We need a rear closure for an electronics case, 100 x 50 mm in section. Measure from the bottom centre, looking at the rear: x right, z up.

A male D-sub 9 sits at (0, 34.8), wide side up. Its shell is 17.8 x 9.2 mm, and its flange, 30.8 x 12.5 mm, stays 0.8 mm inside the plate. Two hexagonal posts, 4.75 mm across flats and 24.99 mm apart, stand on that flange and come out through the plate. The socket is fixed to a board located from the front, so it may stray 0.5 mm, and the plate must not load it.

Three 3 mm lamps end flush with the outside at x 29.5, 35.5 and 41.5, z 31.5.

M3 countersunk screws at (±44, 3.5), (±44, 46.5) and (0, 3.5) must lie flush. Fixing nuts, 7.8 x 3 mm, slide in at x ±32 along both the top and bottom edges, up to 5 mm in.

The case is IP20, in a clean service bay. Quantity: 2,000 a year.

The plate has to close the case without touching the socket. The shell and both posts therefore share one opening: a D 1.6 mm larger than a female shell all round, crossed by a slot 6.6 mm high. This leaves about 0.9 mm around the male shell and 0.56 mm at the posts' corners, more than the 0.5 mm stray. The flange just behind covers all but about 0.4 mm at each end of the opening, so no 12.5 mm probe gets in.

The price is that the plate gives the socket no support when a cable is plugged in.

The lamp holes are 4.2 mm, 0.6 mm clear of each lens, with 1.8 mm of metal between them.

It is laser cut from 1.9 mm 5052-H32 sheet and countersunk. That thickness leaves a 0.45 mm land under each 90° countersink. Notches 8.2 x 5 mm at the top and bottom edges let the fixing nuts through.

CAD program (OpenSCAD, mm):

```openscad
// Rear plate.

$fn = 96;

WIDTH = 100;
HEIGHT = 50;
CORNER = 2;
PLATE = 1.9;  // stock sheet
SLOT_X = 32;
SLOT_W = 8.2;
SLOT_H = 5;
SLOT_R = 0.5;
PORT_X = 44;
PORT_Z = 3.5;
PORTS = [for (z = [PORT_Z, HEIGHT - PORT_Z], x = [-PORT_X, PORT_X]) [x, z]];
PLATE_SCREWS = concat(PORTS, [[0, PORT_Z]]);
M3_CLEAR = 3.4;
SINK = 6.3;
DE9_POSTS = 24.99;
DE9_SHELL = 16.4;
SHELL_H = 7.9;
SIDE_ANGLE = 10;
SOCKET_AXIS = 6.3;
CUTOUT_ROOM = 1.6;
PUMP_Z = 19.2;
BOARD = 1.6;
STACK = 14;
POWER_TOP = PUMP_Z - SOCKET_AXIS;
CONTROL_TOP = POWER_TOP + STACK + BOARD;
BUS_Z = CONTROL_TOP + SOCKET_AXIS;
REMOTE_POST_HOLE = 6.6;
LAMP_X = [-41.5, -35.5, -29.5];
LAMP_AXIS = 3;
LAMP_HOLE = 4.2;
eps = 0.01;

module rounded(r) {
    offset(r = r) offset(delta = -r) children();
}

// The D of a socket's shell, grown all round, wide side up.
module d_shape(shell, grow = 0) {
    radius = 2.5 + grow;
    h = SHELL_H + 2 * grow;
    top = shell + 2 * grow + 2 * radius * (1 / tan(45 - SIDE_ANGLE / 2) - 1);
    bottom = top - 2 * h * tan(SIDE_ANGLE);
    rounded(min(radius, 3))
        polygon([
            [-bottom / 2, -h / 2], [bottom / 2, -h / 2],
            [top / 2, h / 2], [-top / 2, h / 2]
        ]);
}

// A slot notch going up from an edge at y = 0, with its mouth rounded.
module notch() {
    rounded(SLOT_R)
        translate([-SLOT_W / 2, -SLOT_H])
            square([SLOT_W, 2 * SLOT_H]);
    for (side = [0, 1])
        mirror([side, 0])
            translate([SLOT_W / 2 + SLOT_R, SLOT_R])
                difference() {
                    translate([-SLOT_R - eps, -SLOT_R - eps])
                        square(SLOT_R + eps);
                    circle(SLOT_R);
                }
}

// A countersunk screw hole through the plate, sunk from the outer face.
module screw_hole() {
    sink_depth = (SINK - M3_CLEAR) / 2;
    translate([0, 0, -eps])
        cylinder(d = M3_CLEAR, h = PLATE + 2 * eps);
    translate([0, 0, PLATE - sink_depth])
        cylinder(r1 = M3_CLEAR / 2, r2 = SINK / 2 + eps, h = sink_depth + eps);
}

// An end plate with its slot notches and screw holes, outer face up.
module plate_blank() {
    difference() {
        linear_extrude(PLATE)
            difference() {
                rounded(CORNER)
                    translate([-WIDTH / 2, 0])
                        square([WIDTH, HEIGHT]);
                for (x = [-SLOT_X, SLOT_X]) {
                    translate([x, 0]) notch();
                    translate([x, HEIGHT]) mirror([0, 1]) notch();
                }
            }
        for (p = PLATE_SCREWS)
            translate(p) screw_hole();
    }
}

difference() {
    plate_blank();
    translate([0, 0, -eps])
        linear_extrude(PLATE + 2 * eps) {
            for (x = LAMP_X)
                translate([-x, CONTROL_TOP + LAMP_AXIS])
                    circle(d = LAMP_HOLE);
            translate([0, BUS_Z]) {
                d_shape(DE9_SHELL, CUTOUT_ROOM);
                hull()
                    for (x = [-DE9_POSTS / 2, DE9_POSTS / 2])
                        translate([x, 0])
                            circle(d = REMOTE_POST_HOLE);
            }
        }
}
```
